- Clamps a 65 mm aluminium pole into the half-round seat of a carrier.
- Ten per robot, 1,500 a year.
- Each carrier is 70 mm high and takes two of these, one above the other, centred 19 mm above and below its middle.
- For each there are two M5 threads, 13 mm deep, 38.5 mm either side of the pole's axis. The carrier's faces stop 1 mm short of that axis.
- A carrier holds either a 2 kg code reader, about 200 mm off the pole, or the whole 15 kg pole assembly.
- It has to pass through openings of 94 mm diameter round the pole.
- In view on the outside of the robot.

I use a half ring of 6061, milled, with a 65 mm bore and a 90 mm outside, which leaves 2 mm in the opening. It is 32 mm high, so two fit on a 70 mm carrier with 6 mm between them.

The band also ends 1 mm short of the pole's axis. That leaves a 2 mm gap on each side, so the screws pull on the pole and not on the carrier's faces.

The screw heads are sunk in 10 mm counterbores, down to 12 mm from the joint face. They stand out about 1 mm past the round outside, which still passes the 94 mm opening. An M5 x 25 screw then engages 11 mm of thread.

A reader's 2 kg at 200 mm twists with only 4 N m. The pole assembly's 15 kg pulls along the pole with 147 N. Four screws at 3 kN each, about 3 N m of tightening, press 12 kN on both sides of the pole, and with a friction of 0.1 that holds 2 x 0.1 x 12,000 = 2,400 N. So the grip has plenty in hand. The band is painted white, since it shows.

The part in OpenSCAD (millimetres):

```openscad
// Collar band.

$fn = 96;

SIDES = [1, -1];  // the robot faces -y, so its left is +x
CLEAR_M5 = 5.5;  // ISO 273 medium

COLLAR_D = 90;
BAND_H = 32;
COLLAR_SPLIT = 1;
COLLAR_BOLT = 38.5;
BAND_SEAT = 13;
POLE_D = 65;
HEAD_D = 10;
BOLT_Y = -30;

eps = 0.5;

// Clearance hole along +z with a counterbore at its mouth.
module bolt_room(d, depth, head, head_depth, above = 2) {
    translate([0, 0, -above])
        cylinder(d = head, h = above + head_depth);
    cylinder(d = d, h = depth + eps);
}

module band_outline() {
    difference() {
        circle(d = COLLAR_D, $fn = 240);
        circle(d = POLE_D, $fn = 240);
        translate([-COLLAR_D, -COLLAR_SPLIT])
            square([2 * COLLAR_D, COLLAR_D]);
    }
}

module band() {
    difference() {
        linear_extrude(height = BAND_H)
            band_outline();
        for (side = SIDES)
            translate([side * COLLAR_BOLT, BOLT_Y, BAND_H / 2])
                rotate([-90, 0, 0])
                    bolt_room(CLEAR_M5, -BOLT_Y - COLLAR_SPLIT, HEAD_D, -BOLT_Y - BAND_SEAT);
    }
}

band();
```
